This part joins two frame beams and one folding arm of a spraying drone. Datum: the frame's centre, x right as seen from the front, y rearward, z up, in mm.

- Side beam: box tube 28 × 64 × 2 along y, centred on x = 111, ending at y = 130. Upright M5 bolts at y = 101 and 120.
- Cross beam: the same tube along x, centred on y = 155, ending at x = 64. Upright M6 bolts at x = 35 and 54.
- Arm: its flange seats at (137, 202.5, 0), facing outward 40° from x toward y. Four M5 screws on a 48 square, and a 39.8 pilot 2.5 long.
- On top, at z = 32: an antenna stud M10 at (108, 178), with its nut reached from below, and M4 handle screws at (103, 146) and (119, 146).
- Four leads, up to 6 thick, pass from the frame into the arm, and a hose 10 thick enters it from below. The antenna's lead, 2.5 thick, comes from the frame too.
- Load: 290 N upward, 637 from the arm's seat.
- 10,000 a year; outdoors, with crop chemicals.

The arm puts 290 N × 637 mm = 185 N m into its seat. Three directions, two beam tongues and a cable way in one piece suit a die casting in A380, and 10,000 a year pays for the die.

The body is open below under a 4 mm deck, so it draws from the die and leaves the antenna nut within reach. One room and two recesses core it out. What remains is a truss: a tie between the roots of the two tongues, and a chord from each root to a side wall.

The tongues reach 34 mm into the beams with 0.3 mm play above, below and, at their foot, on each flank; draft widens the flanks' play to 0.9 mm at the top. Each is a web with a boss and a cross rib at every bolt, so that tightening doesn't crush the tube. Their tips are bevelled to lead in.

A 23 × 34 mm window passes the leads; the wall below it stays whole. The lower arm screws each pull about 185 / (2 × 0.055) = 1.7 kN, so the wall is thickened to 8 mm behind them for the threads. Only the threads are machined after casting. The part is painted, since bare A380, with its 3 to 4% copper, corrodes in crop chemicals.

The part in CadQuery (millimetres):

```python
"""Corner cw."""

import math
import cadquery as cq

DRAFT = 1.0  # outer walls, window and the arm screws' bosses
CORE_DRAFT = 2.0
PIN_DRAFT = 0.6  # bores, ribs and seats
SHUT_OFF = 3.5  # edges along which a mould's halves shut on each other
COVE = 1.2  # inside corners of the recesses
PITCH = {2: 0.4, 3: 0.5, 4: 0.7, 5: 0.8, 6: 1.0, 8: 1.25}
CLEAR = {2: 2.4, 3: 3.4, 4: 4.5, 5: 5.5, 6: 6.6}
MOTOR_X, MOTOR_Y = 625, 612
ARM_ANGLE = 40
ROOT_X = -637
FLANGE_BOLTS = 24
ROOT_BOLTS = [(y, z) for y in (-FLANGE_BOLTS, FLANGE_BOLTS) for z in (-FLANGE_BOLTS, FLANGE_BOLTS)]
ROOT_PILOT_D = 40
BEAM_W, BEAM_H, BEAM_WALL = 28, 64, 2
SIDE_X, SIDE_END, CROSS_Y, CROSS_END = 111, 130, 155, 64
SIDE_BOLT_Y = (101, 120)
CROSS_BOLT_X = (35, 54)
TONGUE_L, TONGUE_PLAY, TONGUE_LEAD, ROOM_HALF, CORNER_DECK, CORNER_KNEE = 34, 0.3, 1, 29.5, 4, -24
CORNER_ROOM = [(-3.5, -ROOM_HALF), (-3.5, ROOM_HALF), (CORNER_KNEE + 1, ROOM_HALF), (-81.5, 10.5), (-64, -35), (-43, -ROOM_HALF)]
CORNER_RECESSES = [(((-62.5, -38.7), (-42, -33.5)), [(-69.8, -32.5), (-48, -51), (-36.5, -46.5), (-50.5, -27)]),  # the line of its back wall, and its sides
                   (((-87.5, 5.5), (-72, -32)), [(-78, 6), (-95, 6), (-103, -4), (-92, -32), (-62, -32)])]
WINDOW_SPOT, WINDOW_SIZE = (-14, 6), (23, 34)  # the cables' way through a corner, across the arm and up
POST = (108, 178)
ANTENNA_STUD = 10
HANDLE_SCREW_X, HANDLE_SCREW_Y = 8, 146


def tan(degrees):
    return math.tan(math.radians(degrees))


def polar(radius, degrees, centre=(0, 0)):
    return centre[0] + radius * math.cos(math.radians(degrees)), centre[1] + radius * math.sin(math.radians(degrees))


def level(z):
    return cq.Workplane("XY").workplane(offset=z)


def across(x):
    """The plane at x, drawn in (y, z)."""
    return cq.Workplane("YZ").workplane(offset=x)


def figure(corners, r=0):
    """A polygon; a corner's third number is its own radius."""
    points = [c[:2] for c in corners]
    sketch = cq.Sketch().polygon([*points, points[0]])
    for c in corners:
        radius = c[2] if len(c) > 2 else r
        if radius:
            sketch = sketch.reset().vertices(cq.selectors.NearestToPointSelector((c[0], c[1], 0))).fillet(radius)
    return sketch.reset()


def panel(w, h, r, *spots):
    return cq.Sketch().push(list(spots)).rect(w, h).reset().vertices().fillet(r).reset()


FRAME_TOP = BEAM_H / 2
TONGUE_W, TONGUE_HALF = BEAM_W - 2 * (BEAM_WALL + TONGUE_PLAY), FRAME_TOP - BEAM_WALL - TONGUE_PLAY
ROOM_H = TONGUE_HALF + FRAME_TOP - CORNER_DECK
ROOT_CENTRE = polar(ROOT_X, ARM_ANGLE, (MOTOR_X, MOTOR_Y))
FROM_FRAME = cq.Location((*ROOT_CENTRE, 0), (0, 0, 1), ARM_ANGLE).inverse  # the rear right corner is built from its arm's root face
TONGUE_BOLTS = {5: [(SIDE_X, y) for y in SIDE_BOLT_Y], 6: [(x, CROSS_Y) for x in CROSS_BOLT_X]}
HANDLE_SCREWS = [(SIDE_X + x, HANDLE_SCREW_Y) for x in (-HANDLE_SCREW_X, HANDLE_SCREW_X)]


def in_frame(z):
    return cq.Workplane(cq.Plane(FROM_FRAME * cq.Location((0, 0, z))))


def corner_plan(face):
    """The corner's outline in the frame's x and y; face: where its root face lies."""
    half, beam = FRAME_TOP + 0.5, BEAM_W / 2
    outer, inner = (polar(side * half, ARM_ANGLE + 90, polar(face, ARM_ANGLE, ROOT_CENTRE)) for side in (-1, 1))
    back_x = SIDE_X + beam
    back_y = outer[1] + (back_x - outer[0]) * tan(ARM_ANGLE)
    knee = polar(CORNER_KNEE - face, ARM_ANGLE, inner)
    return figure([outer, inner, (*knee, 20), (CROSS_END, CROSS_Y + beam - 3, 2), (CROSS_END, CROSS_Y - beam, 2),
                   (SIDE_X - beam, SIDE_END, 2), (SIDE_X + beam, SIDE_END, 2), (back_x, back_y, 4)])


def tongue_plans():
    """What goes into the beams: a web, with a cross rib at each bolt."""
    length, middle = TONGUE_L + 2, TONGUE_L / 2 - 1
    return [panel(5.4, length, 1.5, (SIDE_X, SIDE_END - middle)), panel(length, 5.4, 1.5, (CROSS_END - middle, CROSS_Y)),
            panel(TONGUE_W, 4.4, 1.5, *TONGUE_BOLTS[5]), panel(4.4, TONGUE_W, 1.5, *TONGUE_BOLTS[6])]


def corner_recess(wall, sides):
    start, end = (cq.Vector(*spot, -TONGUE_HALF) for spot in wall)
    along = (end - start).normalized()
    back = cq.Plane(start, along, along.cross(cq.Vector(0, 0, 1)) - cq.Vector(0, 0, tan(PIN_DRAFT)))
    return (
        level(-TONGUE_HALF).placeSketch(figure(sides)).extrude(ROOM_H, taper=SHUT_OFF)
        .intersect(cq.Workplane(back).box(200, 200, 200, centered=(True, True, False)))
        .edges("not <Z").fillet(COVE)  # rounded everywhere but at its mouth
    )


def corner_rooms():
    rooms = level(-TONGUE_HALF).placeSketch(figure(CORNER_ROOM, 1.5)).extrude(ROOM_H, taper=PIN_DRAFT)
    for wall, sides in CORNER_RECESSES:
        rooms = rooms.union(corner_recess(wall, sides))
    return rooms


def tongue_lead_ins(side):
    """What is taken off the tongues' tips, above (+1) or below (-1)."""
    wedge = [(-3, side * (TONGUE_HALF - 2 * TONGUE_LEAD)), (3, side * (TONGUE_HALF + 0.01)), (-3, side * FRAME_TOP)]
    tips = (cq.Location((SIDE_X, SIDE_END - TONGUE_L, 0), (0, 0, 1), 90), cq.Location((CROSS_END - TONGUE_L, CROSS_Y, 0)))
    upright = cq.Location((0, 0, 0), (1, 0, 0), 90)
    return [cq.Workplane(cq.Plane(FROM_FRAME * tip * upright)).polyline(wedge).close().extrude(8, both=True) for tip in tips]


def corner_window():
    """The way of the cables into the frame; the wall below it stays whole, since it ties the tongues together."""
    return across(-62).placeSketch(panel(*WINDOW_SIZE, 7, WINDOW_SPOT)).extrude(-50, taper=-DRAFT)


def corner_casting():
    height = FRAME_TOP + TONGUE_HALF
    part = (
        in_frame(-TONGUE_HALF).placeSketch(corner_plan(3)).extrude(height, taper=DRAFT)
        .cut(across(0).rect(300, 300).extrude(50))
        .faces(">Z").edges().fillet(1.5)
    )
    for plan in tongue_plans():
        part = part.union(in_frame(-TONGUE_HALF).placeSketch(plan).extrude(2 * TONGUE_HALF, taper=PIN_DRAFT))
    for d, spots in TONGUE_BOLTS.items():
        part = part.union(in_frame(-TONGUE_HALF).pushPoints(spots).circle((d + 7) / 2).extrude(2 * TONGUE_HALF, taper=PIN_DRAFT))
    for wedge in [*tongue_lead_ins(1), *tongue_lead_ins(-1)]:
        part = part.cut(wedge)

    rooms = (
        corner_rooms()
        .cut(level(-TONGUE_HALF).placeSketch(panel(10, 14, 2, (-3, -26), (-3, 26))).extrude(height, taper=-DRAFT))
        .cut(in_frame(FRAME_TOP - 9).pushPoints(HANDLE_SCREWS).circle(8.5 / 2).extrude(9, taper=-CORE_DRAFT))
    )
    part = part.cut(rooms)

    for d, spots in TONGUE_BOLTS.items():
        part = part.cut(in_frame(TONGUE_HALF).pushPoints(spots).circle(CLEAR[d] / 2).extrude(-2 * TONGUE_HALF, taper=-PIN_DRAFT))
    return (
        part
        .cut(in_frame(FRAME_TOP).pushPoints([POST]).circle((ANTENNA_STUD + 0.4) / 2).extrude(-5, taper=-CORE_DRAFT))
        .cut(across(0).circle((ROOT_PILOT_D + 0.1) / 2).extrude(-11, taper=CORE_DRAFT))
        .cut(corner_window())
    )


def tapped_hole(d, depth):
    """A tapped hole down from the origin, drawn at its major diameter, with the tap drill's run-out below it."""
    drill = d - PITCH[d]
    end = depth + 2 * PITCH[d]
    steps = [(0, 0.5), (d / 2, 0.5), (d / 2, -depth), (drill / 2, -depth), (drill / 2, -end), (0, -end - 0.3 * drill)]
    return cq.Workplane("XZ").polyline(steps).close().revolve(360, (0, 0, 0), (0, 1, 0))


def make_corner_cw():
    """Joins a side beam, a cross beam and an arm."""
    part = corner_casting().cut(across(0).pushPoints(ROOT_BOLTS).circle(5 / 2).extrude(-11))
    screw = tapped_hole(4, 11).val()
    for x, y in HANDLE_SCREWS:
        part = part.cut(cq.Workplane(obj=screw.moved(FROM_FRAME * cq.Location((x, y, FRAME_TOP)))))
    return part


result = make_corner_cw()
```
